A robot's base joint is driven by a motor beside its axis. This gear passes the torque to the hollow input of the reducer, while leads pass through its middle. Heights are from the input's flange face.

- Pinion: 28 teeth, module 2, 20° pressure angle, 130 mm from the axis, teeth from −2 to +26 mm; backlash 0.06 mm.
- Input flange: spigot 90 mm in diameter and 6 high, six M6 threads on 114 mm.
- A cable tube of 72 mm, which doesn't turn with the gear, passes through.
- Ball bearing 90 × 115 × 13 from 24 to 37 mm, which centres the gear.
- Gear room: 222 mm bore, roof at 23 mm.
- 170 N m at peak, both ways, at 1,020 rpm, in grease.
- Hard tooth flanks can't be finished in-house.
- 1,500 a year.

Centres of 130 mm and a 28-tooth pinion leave 102 teeth, 208 mm over the tips and 7 mm clear of the room's wall. The peak of 170 N m is 1.7 kN at the pitch circle. On a face of 18 mm that bends the teeth with about 100 MPa, which is easy for case-hardened 16MnCr5. At 11 m/s the flanks still need finishing, so the hobbed and hardened gear goes out to be honed.

One piece carries both fits. A recess of 90 mm, 7 deep, takes the input's spigot, and a 90 mm journal above the teeth carries the bearing. Both are ground after hardening, so that the teeth run true to them. The bore of 78 mm leaves 3 mm round the cable tube.

Six M6 heads sink 7 mm into the face, below its top. Their counterbores pass the hub by 2.5 mm.

CAD program (CadQuery, mm):

```python
"""Centre gear. Heights count from under the robot's base: the input's flange face is at z = 276."""

import math
import cadquery as cq


def flipped(spots):
    """The same spots, seen from the other side."""
    return [(u, -v) for u, v in spots]


LEAD = 0.5  # lead-in chamfer
TIGHT = 0.012
CLEAR = {3: 3.4, 4: 4.5, 5: 5.5, 6: 6.6, 8: 9, 10: 11, 12: 13.5, 16: 17.5, 20: 22}  # ISO 273
SINK = {4: 8, 5: 10, 6: 11, 8: 14, 10: 18, 12: 20, 16: 26, 20: 40}
S_RV_OUT = 81
B6818_BORE, B6818_WIDTH = 90, 13
BASE_TOP = 183
S_OUT = BASE_TOP + S_RV_OUT
GEAR_ROOM_TOP = 300
PRESSURE_ANGLE, BACKLASH = 20, 0.06  # backlash of the mesh, half of it off each gear
MODULE, TEETH = 2, 102
START, END = S_OUT + 12, S_OUT + 30


def journal(bore):
    return (bore + TIGHT) / 2


def tip(module, teeth):
    return module * (teeth + 2) / 2


def tooth_half_angle(module, teeth, radius):
    """Half of what an involute tooth spans at that radius, in radians."""
    def involute(angle):
        return math.tan(angle) - angle

    pitch, pressure = module * teeth / 2, math.radians(PRESSURE_ANGLE)
    return (math.pi * module / 2 - BACKLASH / 2) / (2 * pitch) + involute(pressure) - involute(math.acos(min(1, pitch * math.cos(pressure) / radius)))


def spur_gaps(module, teeth, start, end):
    """What the hob takes out; a tooth stands on +x."""
    root = module * (teeth / 2 - 1.25)
    outer = tip(module, teeth)
    flank = []
    for k in range(7):
        radius = root + (outer + 0.2 - root) * k / 6
        angle = math.pi / teeth - tooth_half_angle(module, teeth, radius)
        flank.append((radius * math.cos(angle), radius * math.sin(angle)))
    other = flipped(flank)
    gap = (
        cq.Workplane("XY", origin=(0, 0, start - 0.1))
        .spline(flank)
        .lineTo(outer + 2, 0)
        .lineTo(*other[-1])
        .spline(other[-2::-1], includeCurrent=True)
        .close()
        .extrude(end - start + 0.2)
        .val()
    )
    return (
        cq.Workplane("XY")
        .polarArray(0, 180 / teeth, 360, teeth)
        .eachpoint(lambda loc: gap.moved(loc))
    )


# toothed disc with its screw holes
gear = (
    cq.Workplane("XY", origin=(0, 0, START))
    .circle(tip(MODULE, TEETH))
    .extrude(END - START)
    .edges("%CIRCLE")
    .chamfer(LEAD)
    .faces(">Z")
    .workplane()
    .polarArray(57, 0, 360, 6)
    .cboreHole(CLEAR[6], SINK[6], 7)
)

# shoulder and bearing journal
gear = (
    gear.faces(">Z")
    .workplane()
    .circle(49)
    .extrude(GEAR_ROOM_TOP - END)
    .faces(">Z")
    .workplane()
    .circle(journal(B6818_BORE))
    .extrude(B6818_WIDTH)
)

# bore, and the seat at its lower end
gear = (
    gear.faces(">Z")
    .workplane()
    .hole(2 * 39)
    .faces("<Z")
    .workplane()
    .hole(2 * 45, 7)
    .faces(">Z")
    .edges()
    .chamfer(LEAD)
    .faces("<Z")
    .edges(cq.selectors.BoxSelector((-46, -46, START - 1), (46, 46, START + 1), boundingbox=True))
    .chamfer(LEAD)
)

result = gear.cut(spur_gaps(MODULE, TEETH, START, END))
```
